The fixed bearing of a servo motor sits in an aluminium end shield, and this piece clamps its outer ring from inside the motor. Datum: the bearing's inner face, on its axis.

- Outer ring: 62 mm across with 0.6 mm edges; its face reaches in to 51.8 mm.
- The shield's hub ends 0.5 mm short of the datum.
- Four M4 screws on an 82 mm circle at 0, 90, 180 and 270 degrees come through the shield from the far side and reach 4 mm past the datum. This is done on the bench, with the back of the piece in plain view. Each is tightened to 1 Nm.
- Two tapered pegs of the shield, on the same circle at 25 and 205 degrees, reach in 3 mm and are 4.7 mm thick at the datum.
- Housing bore 102 mm; the laced coil heads begin about 8 mm behind the datum.
- 5,000 a year.

Nuts could be held on the bench, but there is no room for them: 3.2 mm high on a 5 mm plate, they would end 8.2 mm behind the datum, up against the coil heads. So the piece carries the threads itself. A flat steel ring does it: stamped from 5 mm S235, tapped M4 in four places and zinc plated. The screws fill 4 mm of the thread and do not stick out toward the coils.

Its 55 mm bore overlaps the flat of the outer ring by 2.9 mm a side. The outside is 94 mm, which leaves 4 mm of metal beyond the threads and 4 mm to the housing.

At 1 Nm each screw pulls about 1,250 N, some 11 mm outside the ring that it clamps, so the plate bends. The stress is an estimated 115 MPa. At 3 mm thickness it would be (5/3)² times as much, 320 MPa, which is past yield.

Two 5 mm holes drop over the pegs, which centre the ring and line up its threads before a screw is in. This works one way up only: turned over, the ring still drops on, but its threads lie 40 degrees from the screws.

CAD program (build123d, mm):

```python
"""Bearing retainer.

z points to the bearing, whose inner face, the datum, is at z = 5.
Angles run counter-clockwise, seen from the bearing's side.
"""

from math import cos, radians, sin
from build123d import *

RETAINER_D, RETAINER_T, RETAINER_BORE, RETAINER_CIRCLE = 94, 5, 55, 82  # 115 MPa under its four screws
PEG_HOLE = 5
PEG_ANGLE = 25
RETAINER_SCREW = 4


def polar(radius, angle):
    return radius * cos(radians(angle)), radius * sin(radians(angle))


PEGS = [polar(RETAINER_CIRCLE / 2, PEG_ANGLE + 180 * k) for k in range(2)]

with BuildPart() as retainer:
    with BuildSketch():
        Circle(RETAINER_D / 2)
        Circle(RETAINER_BORE / 2, mode=Mode.SUBTRACT)
        with PolarLocations(RETAINER_CIRCLE / 2, 4):
            Circle(RETAINER_SCREW / 2, mode=Mode.SUBTRACT)
        with Locations(*PEGS):
            Circle(PEG_HOLE / 2, mode=Mode.SUBTRACT)
    extrude(amount=RETAINER_T)

result = retainer.part
```
